- Holds a small air cylinder between two guide shafts. Sliding it along them by hand sets how far a picker's carriage reaches.
- Datum: midway between the shafts.
- Shafts: 16 mm, hardened, parallel, at y = ±80 mm.
- Side rails: inner faces at y = ±104.
- Cylinder: on the middle line, parallel to the shafts. Its nose is M22x1.5 and 20 mm long, with a nut 27 mm across flats and 8 mm thick, tightened with a socket.
- Force along the shafts at every cycle: 157 N pushing, 132 N pulling.
- It is reset from above with a hex key and must not mark the shafts.
- 400 needed a year.

Gripping both shafts keeps the cylinder parallel to the carriage's travel, so one bar spans them: 204 mm wide, 38 high and 25 thick. That leaves 2 mm to each rail. It is milled from 6061-T6, which is softer than the shafts, and left bare.

Each 16 mm bore is slit outward to the bar's end. An M6 screw, 15 mm out from the shaft's axis, closes the slit. Both screws go in from above, so the reach can be reset without taking anything apart.

The cylinder's nose passes through a plain 22.5 mm hole. The bar is milled back to an 11 mm web there, because web and nut together must fit on the 20 mm nose: 11 + 8 = 19 mm. The pocket is 44 mm wide, which lets a socket over the nut.

CAD program (build123d, mm):

```python
"""Kick clamp."""

from collections import namedtuple
from build123d import *

X = Vector(1, 0, 0)
Z = Vector(0, 0, 1)
COARSE = {3: 0.5, 4: 0.7, 5: 0.8, 6: 1, 8: 1.25, 10: 1.5, 12: 1.75, 16: 2}  # ISO 261
EDGE = 0.5
Bore = namedtuple("Bore", "kind at way d depth through pitch head")


def drilled(at, way, d, depth, through=True, head=None):
    """head: (diameter, depth) of a counterbore, or (diameter, 0) for a countersink."""
    return Bore("drill", Vector(at), Vector(way).normalized(), d, depth, through, 0, head)


def tapped(at, way, d, depth, through=False, pitch=None):
    return Bore("tap", Vector(at), Vector(way).normalized(), d, depth, through, pitch or COARSE[d], None)


def fitted(at, way, d, depth, through=True):
    """An H7 hole, reamed or bored."""
    return Bore("fit", Vector(at), Vector(way).normalized(), d, depth, through, 0, None)


GUIDE_D = 16
GUIDE_Y = 80
PINCH_OUT, SLIT = 15, 2  # from a guide shaft to the screw that pinches it; width of the sawn slits
NOSE_HOLE = 22.5
CLAMP_T = 25
CLAMP_HALF = 102
CLAMP_Z = (-17, 21)
CLAMP_WEB, CLAMP_GAP = 11, 44  # thickness under the nose nut, and room for its socket
CLAMP_SCREW_Y = GUIDE_Y + PINCH_OUT
CLAMP_SCREWS = [drilled((CLAMP_T / 2, s * CLAMP_SCREW_Y, CLAMP_Z[1]), -Z, 6.6, CLAMP_Z[1]) for s in (-1, 1)]
CLAMP_HOLES = [drilled((0, 0, 0), X, NOSE_HOLE, CLAMP_WEB), *[fitted((0, s * GUIDE_Y, 0), X, GUIDE_D + 0.03, CLAMP_T) for s in (-1, 1)],
               *CLAMP_SCREWS, *[tapped((CLAMP_T / 2, s * CLAMP_SCREW_Y, CLAMP_Z[0]), Z, 6, -CLAMP_Z[0], through=True) for s in (-1, 1)]]


def block(x, y, z, mode=Mode.ADD):
    with Locations((sum(x) / 2, sum(y) / 2, sum(z) / 2)):
        Box(abs(x[1] - x[0]), abs(y[1] - y[0]), abs(z[1] - z[0]), mode=mode)


def core_d(hole):
    return round(hole.d - hole.pitch + 0.001, 1)


def core_depth(hole):
    return hole.depth + (0 if hole.through else 3 * hole.pitch)


def cut_holes(holes):
    cutters = []
    for h in holes:
        r, tip = h.d / 2, core_d(h) / 2
        if h.head:
            mouth = [(h.head[0] / 2, -0.3), (h.head[0] / 2, h.head[1]), (r, h.head[1] or h.head[0] / 2 - r)]
        else:
            mouth = [(r + EDGE, -0.3), (r + EDGE, 0), (r, EDGE)] if h.kind == "fit" and h.d >= 8 else [(r, -0.3)]
        if h.through or h.kind == "fit":
            floor = [(r, h.depth + 0.3 * h.through), (0, h.depth + 0.3 * h.through)]
        else:
            floor = [(r, h.depth), *([(tip, h.depth), (tip, core_depth(h))] if h.pitch else []), (0, core_depth(h) + 0.36 * tip)]
        half = Face(Wire.make_polygon([(x, 0, z) for x, z in [(0, -0.3), *mouth, *floor]]))
        cutters.append(Plane(h.at, z_dir=h.way).location * Solid.revolve(half, 360, Axis.Z))
    for cutter in cutters:
        add(cutter, mode=Mode.SUBTRACT)


def rounded(corners):
    """A face from (u, v, corner radius) points."""
    with BuildSketch() as face:
        Polygon(*[c[:2] for c in corners], align=None)
        for u, v, radius in corners:
            if radius:
                fillet(face.vertices().sort_by_distance((u, v, 0))[0], radius)
    return face.sketch if face.sketch.faces()[0].normal_at().Z > 0 else Sketch([-face.sketch.faces()[0]])


def pad(plane, shape, amount, mode=Mode.ADD, **more):
    """Extrudes a flat shape from a plane."""
    extrude(plane.location * shape, amount, dir=plane.z_dir, mode=mode, **more)


def across_x(x):
    """The plane on which (y, z) outlines are drawn."""
    return Plane.YZ.offset(x)


def clamp_outline():
    low, high = CLAMP_Z
    return rounded([(-CLAMP_HALF, low, 2), (CLAMP_HALF, low, 2), (CLAMP_HALF, high, 2), (-CLAMP_HALF, high, 2)])


with BuildPart() as clamp:
    pad(across_x(0), clamp_outline(), CLAMP_T)
    block((CLAMP_WEB, CLAMP_T), (-CLAMP_GAP / 2, CLAMP_GAP / 2), CLAMP_Z, Mode.SUBTRACT)
    cut_holes(CLAMP_HOLES)
    for s in (-1, 1):
        block((0, CLAMP_T), (s * GUIDE_Y, s * CLAMP_HALF), (-SLIT / 2, SLIT / 2), Mode.SUBTRACT)

result = clamp.part
```
